This part fixes a horizontal 45 × 45 mm slotted aluminium bar to a wooden rail, so that the bar can carry the end roller of a tensioned conveyor belt. The bar runs parallel to the rail. The slot in its inner face is centred 69.5 mm above the rail's top and takes M8 slot nuts. Two M6 threads under the rail are 36 mm apart along it, 27 mm inward from the bar's inner face. A rib on the rail begins 43 mm inward from that face. Belt tension pulls the bar lengthwise with a standing 90 N, acting 114.5 mm above the rail. The machine has one on each side, so two are needed a year, for dry indoor use.

A standing pull of 90 N at 114.5 mm puts 10.3 N m into the joint, in the plane of the upright. A bent angle of 3 mm galvanised steel takes it: 60 mm wide, with an 85 mm upright and a 40 mm foot that stops 3 mm short of the rib.

The upright is loaded edgewise and sees only 10,300 / (3 × 60² / 6) = 5.7 MPa. The foot is the weak place. Tipping about its edge lifts one side with about 200 N, some 20 mm from the bolt's head. Over half the width that is 200 × 20 / (30 × 3² / 6) ≈ 90 MPa, so thinner sheet would be a poor saving.

Two 9 mm holes, 30 mm apart, stop the bar from turning. The 6.6 mm holes in the foot leave play for squaring it. The part is laser-cut flat and bent once, with an inside radius of 3 mm.

CAD program (CadQuery, mm):

```python
"""Arm angle."""

import cadquery as cq

CLEAR = {3: 3.4, 4: 4.5, 5: 5.5, 6: 6.6, 8: 9}
BOARD_T = 20
BASE_Z = 2 * BOARD_T
DECK = BASE_Z + BOARD_T
ROLLER_Z = 174.5
PROFILE = 45
ARM_Z = ROLLER_Z - PROFILE
ARM_ANGLE = (60, 40, 85, 3)
ARM_ANGLE_FOOT, ARM_ANGLE_BOLTS = [(-18, 27), (18, 27)], [(-15, ARM_Z - DECK), (15, ARM_Z - DECK)]

size = ARM_ANGLE
foot_holes = ARM_ANGLE_FOOT
foot_d = CLEAR[6]
upright_holes = ARM_ANGLE_BOLTS
upright_d = CLEAR[8]

width, foot, upright, t = size
part = (
    cq.Workplane("YZ")
    .polyline([(0, 0), (foot, 0), (foot, t), (t, t), (t, upright), (0, upright)])
    .close()
    .extrude(width / 2, both=True)
    .edges("|X")
    .edges(cq.selectors.NearestToPointSelector((0, t, t)))
    .fillet(t)
    .edges("|X")
    .edges(cq.selectors.NearestToPointSelector((0, 0, 0)))
    .fillet(2 * t)
)
part = part.cut(cq.Workplane("XY").pushPoints(foot_holes).circle(foot_d / 2).extrude(t))
part = part.cut(cq.Workplane("XZ").pushPoints(upright_holes).circle(upright_d / 2).extrude(-t))

result = part
```
